This side rail carries one track's running gear under a robot's deck. Measure x from mid-chassis, heights from the floor, depth inward from the rail's outer face.

- Deck: underside at 68; M3 screws at x 71 and 101, 12 deep.
- Gearmotor, on the inner face: axis x 208.5, height 29.6; 7 mm boss, 2.5 high; two M3 threads 17 apart, level.
- Two wheel axles, outside, held by M4 screws: x 100.5 and 155, height 30.2.
- Idler axle: x 46, height 30.5, sliding 5 mm toward mid-chassis and 3 away. Its key is 7.5 long, 5.8 wide and 1.5 high, under a 12 mm flange.
- Cable clip, M4: x 127.75, height 47.5.

Worst loads: 19 N up and 19 N sideways at the floor under a wheel, 39 mm outside the rail, or under the motor's sprocket, 45.5 mm outside it, and 37 N along x at the idler. Keep 12 mm off the floor. Yearly: 4,000 of each hand.

I cut the rail from 2 mm aluminium 5052 and fold only the tabs. The opposite hand is then the same blank folded the other way.

The web runs from x 35 to 230 and from 15 to 64 mm high. Two tabs, 49 mm long and reaching 16 mm in, fold at a 2 mm inside radius. One meets the deck; the other has the same holes and stays free. At its holes the tab sees 19 x (57.5 + 67) / 28 mm³ = 84 MPa with the load under the sprocket, plus some 67 from the sprocket's offset along x; yield is near 190.

The motor's boss enters a 7.5 mm hole, which clears it; the two screws place the motor. Axle and clip holes are 4.3 mm. The idler slot is 15.5 x 6 mm: the 7.5 mm key plus 8 mm of travel. Only about 2 mm of metal closes its end, but the track pulls the other way. Three slots and three holes sit beside the motor.

The model, in CadQuery:

```python
"""Rail A. Front right and rear left. The web's outer face lies on z = 0 with y up; the tabs point to -z."""

import math
import cadquery as cq

SHEET = 2  # deck and rails
M3_CLEAR = 3.4
DECK_TOP = 70
BOLT_XS, BOLT_Y = (71, 101), 94  # the screws that hold the rails
RAIL_Y = 106  # outer face
RAIL_X0, RAIL_X1, RAIL_BOTTOM = 35, 230, 15
RAIL_TOP_R, RAIL_BOTTOM_R, BEND_R = 7, 15, 2
TAB_TOP = DECK_TOP - SHEET
WEB_TOP = TAB_TOP - SHEET - BEND_R
TAB_L, TAB_W, TAB_XS = 49, 16, (sum(BOLT_XS) / 2, 182)  # the deck sits on the inner tab, the outer one is spare
TAB_HOLE_PITCH = BOLT_XS[1] - BOLT_XS[0]
VENTS, VENT_X, VENT_PITCH, VENT_W, VENT_L, VENT_Z, VENT_HOLE_Z = 3, 178, 8, 3.2, 15, 30.5, 48
PILOT_D, AXLE_HOLE_D = 7.5, 4.3  # seats of the 25 mm gearmotor and the axles
IDLER_OUT, IDLER_IN, IDLER_SLOT_W, IDLER_SLOT_R = 5, 3, 6, 1.5
TENON_D = 7.5
IDLER_SLOT_L = IDLER_OUT + IDLER_IN + TENON_D
PITCH = 8
KNUCKLE_R = 1.7
CLEAT_TOP = 4
WHEEL_D = 49
TEETH = 20
PITCH_R = PITCH / 2 / math.sin(math.pi / TEETH)
MOTOR_BOLTS = 17
LEAD_Z = 57
CLIP_REACH = 9.5
IDLER_X, WHEEL_PITCH, SPROCKET_X = 46, 54.5, 208.5
WHEEL_XS = [IDLER_X + k * WHEEL_PITCH for k in range(3)]
WHEEL_Z = CLEAT_TOP + KNUCKLE_R + WHEEL_D / 2
WRAP_R = math.hypot(WHEEL_D / 2 + KNUCKLE_R, PITCH / 2)  # of the pins round the idler, on which each link lies by its middle
IDLER_Z = round(CLEAT_TOP + WRAP_R, 1)  # 0.3 above the road wheels, so that the links come round it without knocking on the floor
SPROCKET_Z = CLEAT_TOP + PITCH_R
IDLER_SLOT_X = IDLER_X + (IDLER_IN - IDLER_OUT) / 2
CLIP_X = sum(WHEEL_XS[1:]) / 2  # a key reaches the clip's screw between two wheels


def vent_xs():
    return [VENT_X + (k - (VENTS - 1) / 2) * VENT_PITCH for k in range(VENTS)]


def web_holes():
    """x, height and diameter of the round holes in a rail's web."""
    return [*[(x, WHEEL_Z, AXLE_HOLE_D) for x in WHEEL_XS[1:]], (CLIP_X, LEAD_Z - CLIP_REACH, AXLE_HOLE_D),
            *[(x, VENT_HOLE_Z, VENT_W) for x in vent_xs()],
            *[(SPROCKET_X + s * MOTOR_BOLTS / 2, SPROCKET_Z, M3_CLEAR) for s in (-1, 1)], (SPROCKET_X, SPROCKET_Z, PILOT_D)]


rail = (
    cq.Workplane("XY")
    .moveTo((RAIL_X0 + RAIL_X1) / 2, (RAIL_BOTTOM + WEB_TOP) / 2)
    .rect(RAIL_X1 - RAIL_X0, WEB_TOP - RAIL_BOTTOM)
    .extrude(-SHEET)
)
rail = rail.edges("|Z").edges("<Y").fillet(RAIL_BOTTOM_R)
rail = rail.edges("|Z").edges(">Y").fillet(RAIL_TOP_R)

for x, z, d in web_holes():
    rail = rail.cut(cq.Workplane("XY").moveTo(x, z).circle(d / 2).extrude(-SHEET))

vents = (
    cq.Workplane("XY")
    .pushPoints([(x, VENT_Z) for x in vent_xs()])
    .slot2D(VENT_L, VENT_W, 90)
    .extrude(-SHEET)
)
idler_slot = (
    cq.Workplane("XY")
    .moveTo(IDLER_SLOT_X, IDLER_Z)
    .rect(IDLER_SLOT_L, IDLER_SLOT_W)
    .extrude(-SHEET)
    .edges("|Z")
    .fillet(IDLER_SLOT_R)
)
rail = rail.cut(vents).cut(idler_slot)

BEND_Z = -SHEET - BEND_R
C45 = math.sqrt(0.5)
for x in TAB_XS:
    tab = (
        cq.Workplane("YZ", origin=(x, 0, 0))
        .moveTo(WEB_TOP, 0)
        .threePointArc(
            (WEB_TOP + (SHEET + BEND_R) * C45, BEND_Z + (SHEET + BEND_R) * C45),
            (TAB_TOP, BEND_Z),
        )
        .lineTo(TAB_TOP, -TAB_W)
        .lineTo(TAB_TOP - SHEET, -TAB_W)
        .lineTo(TAB_TOP - SHEET, BEND_Z)
        .threePointArc(
            (WEB_TOP + BEND_R * C45, BEND_Z + BEND_R * C45),
            (WEB_TOP, -SHEET),
        )
        .close()
        .extrude(TAB_L / 2, both=True)
    )
    holes = (
        cq.Workplane("XZ", origin=(0, TAB_TOP, 0))
        .pushPoints([(x + s * TAB_HOLE_PITCH / 2, BOLT_Y - RAIL_Y) for s in (1, -1)])
        .circle(M3_CLEAR / 2)
        .extrude(SHEET)
    )
    rail = rail.union(tab).cut(holes)

result = rail
```
